A robot arm's forearm has to leave its joint at a right angle, and this part is the corner; 500 are needed a year. From the point where the two axes cross, the joint's Ø120 ring lies on a face 55 mm along one axis, with a Ø112 × 2.5 spigot, eight M5 screws on Ø89 reaching 8.5 mm beyond it, and a 4 mm dowel at radius 44.5; the forearm's Ø86 ring lies 64 mm along the other, with a Ø78 × 2 spigot, eight M4 screws on Ø62 reaching 7.5 mm, and a 4 mm dowel at radius 31. Both dowels lie on the same side, square to the plane of the axes, midway between two screws, both rings seal on the recess floors against splash, a harness with 15 mm plugs passes through, and the corner carries 157 N·m.

The part is a hollow bend between two different circles, so I cast it in A356 round a sand core and mill only the two faces. At 500 a year a sand pattern is enough, and the core leaves through the two openings.

The outside blends from Ø120 to Ø86, with a wall of 4 mm measured in the sections that it is lofted through. At the small end 157 N·m gives about 157,000 / (π × 41² × 4) = 7 MPa, so the wall is set by casting and stiffness, not strength. On the two flanks inside the bend the skin slants across the sections, and square to it about 3.2 mm is left, where sand casting wants at least 3. An inset of 3.5 mm would leave only about 2.8 mm there.

The ends thicken to flanges of 11 and 9.5 mm. Less the recesses, that leaves 8.5 and 7.5 mm of thread, which is the full reach of the screws. The flange bores are Ø79 and Ø54. They leave a closed floor under each ring's seal and ample way for the plugs.

The part in CadQuery (millimetres):

```python
"""Elbow."""

from math import cos, radians, sin
import cadquery as cq

PITCH = {2: 0.4, 2.5: 0.45, 3: 0.5, 4: 0.7, 5: 0.8, 6: 1}
PRESS = 0.015
RING_SCREWS = 8
RING_START = 180 / RING_SCREWS
DOWEL_D = 4
DOWEL_HOLE = DOWEL_D - 2 * PRESS


class LARGE:
    lip = 3
    pilot, pilot_r = 2.5, 56
    ring_circle, ring_screw, ring_length = 44.5, 5, 14
    flange, flange_bore = 11, 39.5


class SMALL:
    lip = 2.5
    pilot, pilot_r = 2, 39
    ring_circle, ring_screw, ring_length = 31, 4, 12
    flange, flange_bore = 9.5, 27


ELBOW_Z, ELBOW_X, ELBOW_WALL = 55, 64, 4  # the wall is measured in the sections; square to the skin about 3.2 is left inside the bend
ELBOW_ROWS = [((-60, 55), (60, 55), 60), ((-60, 43), (60, 53), 60), ((-58.5, 28), (60, 51), 59.5), ((-51, 2), (60, 48.5), 55), ((-33, -27), (60.4, 46.2), 47),
              ((2, -40), (61.2, 44.4), 43.5), ((30, -42.7), (62.2, 43.4), 43), ((50, -43), (63.2, 43), 43), ((64, -43), (64, 43), 43)]


def link_face(body, S, place):
    """Pilot recess, screw circle and dowel hole that take the joint's ring or the forearm's"""
    face = cq.Workplane(place)
    floor = face.workplane(offset=-S.pilot)
    depth, pitch = ring_thread(S), PITCH[S.ring_screw]
    return (
        body.copyWorkplane(face)
        .circle(S.pilot_r).cutBlind(-S.pilot)
        .copyWorkplane(floor)
        .polarArray(S.ring_circle, RING_START, 360, RING_SCREWS)
        .circle(S.ring_screw / 2).cutBlind(-depth)
        .polarArray(S.ring_circle, RING_START, 360, RING_SCREWS)
        .circle((S.ring_screw - pitch) / 2).cutBlind(-(depth + 2 * pitch))
        .pushPoints([(0, S.ring_circle)])
        .circle(DOWEL_HOLE / 2).cutBlind(-depth)
    )


def ring_thread(S):
    return S.ring_length - S.lip - S.pilot + 2


ELBOW_LARGE = cq.Plane(origin=(0, 0, ELBOW_Z), xDir=(1, 0, 0), normal=(0, 0, 1))
ELBOW_SMALL = cq.Plane(origin=(ELBOW_X, 0, 0), xDir=(0, 0, -1), normal=(1, 0, 0))


def elbow_body(wall=0):
    sections = []
    for (x0, z0), (x1, z1), half in ELBOW_ROWS:
        across = cq.Vector(x1 - x0, 0, z1 - z0)
        plane = cq.Plane(origin=((x0 + x1) / 2, 0, (z0 + z1) / 2), xDir=across, normal=across.cross(cq.Vector(0, 1, 0)))
        long = across.Length / 2
        points = [plane.toWorldCoords(((long - wall) * cos(radians(t)), (half - wall) * sin(radians(t)), 0)) for t in range(0, 360, 15)]
        edge = cq.Edge.makeSpline(points, periodic=True, parameters=list(range(25)))
        sections.append(cq.Wire.assembleEdges([edge]))
    return cq.Workplane(obj=cq.Solid.makeLoft(sections))


def elbow_room():
    size = 300
    inside = cq.Workplane("XY").box(size, size, size).translate(
        (ELBOW_X - SMALL.flange - size / 2, 0, ELBOW_Z - LARGE.flange - size / 2))
    room = elbow_body(ELBOW_WALL).intersect(inside)
    for S, face in ((LARGE, ELBOW_LARGE), (SMALL, ELBOW_SMALL)):
        room = room.union(cq.Workplane(face).circle(S.flange_bore).extrude(S.flange + 10, both=True))
    return room


elbow = elbow_body().cut(elbow_room())
elbow = link_face(elbow, LARGE, ELBOW_LARGE)
elbow = link_face(elbow, SMALL, ELBOW_SMALL)

result = elbow
```
